- A treadmill roller turns on two ball bearings on a fixed 25 mm axle. This part keeps the roller in the middle, one at each end.
- Measured from the roller's middle along the axle: the bearing's inner ring ends at 505 mm, and the inner face of the frame's bracket lies at 552 mm.
- Inner ring face: from 25 to about 33 mm in diameter. The seal beyond it turns.
- The axle passes the bracket in a level slot, 25.2 mm high, and slides along it to tighten the belt. The part moves with it.
- Load: a walker's side force on the belt, at most 0.3 × 1,400 N = 420 N, along the axle.
- Dust and some damp from cleaning.
- Two machines a year, so 4 pieces.

The gap sets the length: 552 − 505 = 47 mm. A sleeve of just that length would have no play, yet the welded frame can be a millimetre or more out, and the saw some tenths. Too long a sleeve won't go in, or squeezes the bearings endwise. So before sawing, measure between the two brackets and over the roller's two inner rings, halve the difference and take off 0.5 mm: the roller then has 1 mm of end play in all. In a frame that is true to size this makes the sleeve 46.5 mm long, and so it is drawn.

The outside has two limits. It must stay within the inner ring's 33 mm face, yet reach past a slot 25.2 mm high. Stock steel tube of 32 × 3 mm does both. It bears on the bracket for 3.4 mm above the slot and 3.4 mm below it, wherever the axle stands. Those two strips come to about 88 mm², so 420 N presses with under 5 MPa.

The 26 mm bore leaves 0.5 mm all round the axle. It needs no fit, since the part only passes force along its length.

So the part is just sawn from S235 tube, with no turning, and zinc plated against damp.

The part in CadQuery (millimetres):

```python
"""Rear axle sleeve. z runs outward along the axle; z = 0 is the end at the bearing's inner ring, 505 mm from the roller's middle."""

import cadquery as cq

LUG_T = 8
BOX = 40
ROLLER_L = 1000
SIDE_X = 580

SIDE_IN = SIDE_X - BOX / 2
HUB_FLANGE = 5
AXLE_SLEEVE = (32, 3)
END_PLAY = 0.5  # for each rear sleeve, which is sawn to the measured gap less this
AXLE_SLEEVE_L = SIDE_IN - LUG_T - ROLLER_L / 2 - HUB_FLANGE - END_PLAY

d, wall = AXLE_SLEEVE
result = cq.Workplane("XY").circle(d / 2).circle(d / 2 - wall).extrude(AXLE_SLEEVE_L)
```
